The lower ring of a helicopter's swashplate moves up and down and tilts, but must not turn. A pin on the ring reaches through an upright slot in a fixed plate, and this part runs between the two.

- Pin: stainless steel, 3.96 mm in diameter, with 25 mm free along its length. It points outward from the mast.
- Slot: 7.2 mm wide and open at the top, in an aluminium plate 2 mm thick, square to the pin at rest.
- The pin tilts up to 9.5° in the upright plane through its own axis, and slides in and out by about 2.5 mm. The part must stay in the slot.
- Sideways load: up to 35 N, either way.
- Little play, as play shows up in the steering.
- It gets no lubrication, and pesticide mist reaches it.
- 300 per year.

Running dry on steel and aluminium points to acetal, which slides well on both and hardly swells in water. The part is a small turned bobbin, 6 mm long.

Its waist is 7 mm across and leaves 0.2 mm of play in the slot. The 4.1 mm bore turns and slides freely on the pin. The load of 35 N over 4 x 6 mm is only 1.5 MPa, so wear should be slow.

Two flanges, 11 mm across and 1 mm thick, hold it in the plate, so the pin slides through the roller while the roller stays put. They overlap the slot's edges by 1.9 mm.

The gap between the flanges is 4 mm for a 2 mm plate. That looks loose, but the tilt uses it: at 9.5° each flange leans toward the plate by about 0.7 mm, which leaves 0.3 mm. A gap of 3.4 mm or less would jam at full tilt.

The model, in CadQuery:

```python
"""Guide roller."""

import cadquery as cq

GUIDE_ROLLER = [(2.05, -3), (5.5, -3), (5.5, -2), (3.5, -2), (3.5, 2), (5.5, 2), (5.5, 3), (2.05, 3)]

result = (
    cq.Workplane("XZ")
    .polyline(GUIDE_ROLLER)
    .close()
    .revolve(360, (0, 0, 0), (0, 1, 0))
)
```
